Behind each ankle motor of a running robot, a driver board lies open in the shin plate. It needs a cover.
- The opening is 100 mm across. Round it are six M3 threads on a 111 mm circle, the first on the x axis, in plate 6 mm thick.
- In the middle, a turning nut 25 mm across stands 4.9 mm above the plate.
- Two cables, 8 mm thick, leave flat along the plate at 34° either side of x; the lower motor's board has only one of them.
- The thigh swings past when the knee folds: stay within 120 mm diameter and 13 mm height.
- At the end of the foot's travel, the upper motor's crank passes over the rim of the lower motor's cover, 11.5 mm above the plate.
- The board warms up and must breathe. Dry weather only; turf and knocks are usual.
- Status lights on the board should show through.
- Eight a year.

Eight covers a year don't pay for a mould, so this is laser-sintered PA12, 118 mm across and 12 mm high.

A solid rim 8 mm wide, from 102 to 118 mm diameter, takes the knocks and the screws. The roof is only 1.5 mm thick in the middle, and leaves 5.6 mm over the turning nut. Toward the rim it slopes down to 10 mm, so that the crank passes 1.5 mm above the edge.

The screws lie 3.5 mm from the edge, too near for closed counterbores. Their pockets therefore open through the rim, and the heads bear 3 mm above the plate, where an M3×8 reaches 5 mm into the thread.

Two notches, 12 mm wide and 8.6 mm high, let the cables out flat; over a lower motor's board one stays empty, and must be closed with a glued-in foam plug, since it would let in bigger bits of turf than the slots do. Seventeen staggered slots, 4 mm wide, let heat out and the lights show. They also let in water, which the dry-weather duty allows.

The part in build123d (millimetres):

```python
"""Ankle cover. Vented cap over an ankle driver; the cables leave by its two notches."""

import math
from build123d import *

FRONT = (1, 0, 0)
OUT = (0, 1, 0)
UP = (0, 0, 1)
CLEAR = {3: 3.4, 4: 4.5, 5: 5.5, 6: 6.6, 8: 9, 10: 11}
ANKLE_COVER_D, ANKLE_COVER_H, ANKLE_COVER_CIRCLE, COVER_NOTCH = 118, 12, 111, 34
TRUNK_D = 8


def polar(radius, angle):
    return radius * math.cos(math.radians(angle)), radius * math.sin(math.radians(angle))


def mouth(at, out, x=None):
    """A place on a face, with z pointing out of the material."""
    return Location(Plane(at, x_dir=x or (OUT if abs(out[0]) > 0.9 else FRONT), z_dir=out))


def circle_of(diameter, angles, z, out=UP):
    return [mouth((*polar(diameter / 2, a), z), out) for a in angles]


def spaced(count, start=None):
    """Evenly spaced angles that straddle the x axis, or begin at start."""
    return [(180 / count if start is None else start) + k * 360 / count for k in range(count)]


def half_section(*corners):
    """The section of a turned piece, from corners (diameter, z) or (diameter, z, chamfer)."""
    with BuildSketch(Plane.XZ) as section:
        Polygon(*[(d / 2, z) for d, z, *_ in corners], align=None)
        for d, z, *size in corners:
            if size:
                chamfer(section.vertices().sort_by_distance((d / 2, z))[0], size[0])
    return section.sketch


def vent_slots(radius, pitch, width):
    """Rows of staggered slots that fill a circle."""
    rows = int(radius / pitch - 0.3)
    with BuildSketch() as shape:
        for row in range(-rows, rows + 1):
            chord = 2 * math.sqrt(radius**2 - (row * pitch) ** 2)
            count = 2 + (row + rows) % 2
            with Locations((0, row * pitch)), GridLocations(chord / count, 0, count, 1):
                SlotOverall(chord / count - width, width)
    return shape.sketch


def drill(mouths, diameter, depth):
    with Locations(*mouths):
        Cylinder(diameter / 2, depth, align=(Align.CENTER, Align.CENTER, Align.MAX), mode=Mode.SUBTRACT)


screws = circle_of(ANKLE_COVER_CIRCLE, spaced(6, 0), ANKLE_COVER_H)
with BuildPart() as cover:
    revolve(half_section((102, 0), (ANKLE_COVER_D, 0), (ANKLE_COVER_D, 10), (80, ANKLE_COVER_H), (0, ANKLE_COVER_H),
                         (0, ANKLE_COVER_H - 1.5), (80, ANKLE_COVER_H - 1.5), (102, 9)), Axis.Z)
    with BuildSketch(Plane.XY.offset(ANKLE_COVER_H)):
        add(vent_slots(38, 10, 4), rotation=90)
        with PolarLocations(ANKLE_COVER_CIRCLE / 2 + 3, 6):
            SlotCenterToCenter(6, 6.5)
    extrude(amount=3 - ANKLE_COVER_H, mode=Mode.SUBTRACT)
    drill(screws, CLEAR[3], ANKLE_COVER_H)
    with BuildSketch(), Locations(*[Rot(0, 0, way * COVER_NOTCH) * Pos(ANKLE_COVER_D / 2, 0) for way in (-1, 1)]):
        Rectangle(20, 12)
    extrude(amount=TRUNK_D + 0.6, mode=Mode.SUBTRACT)

result = cover.part
```
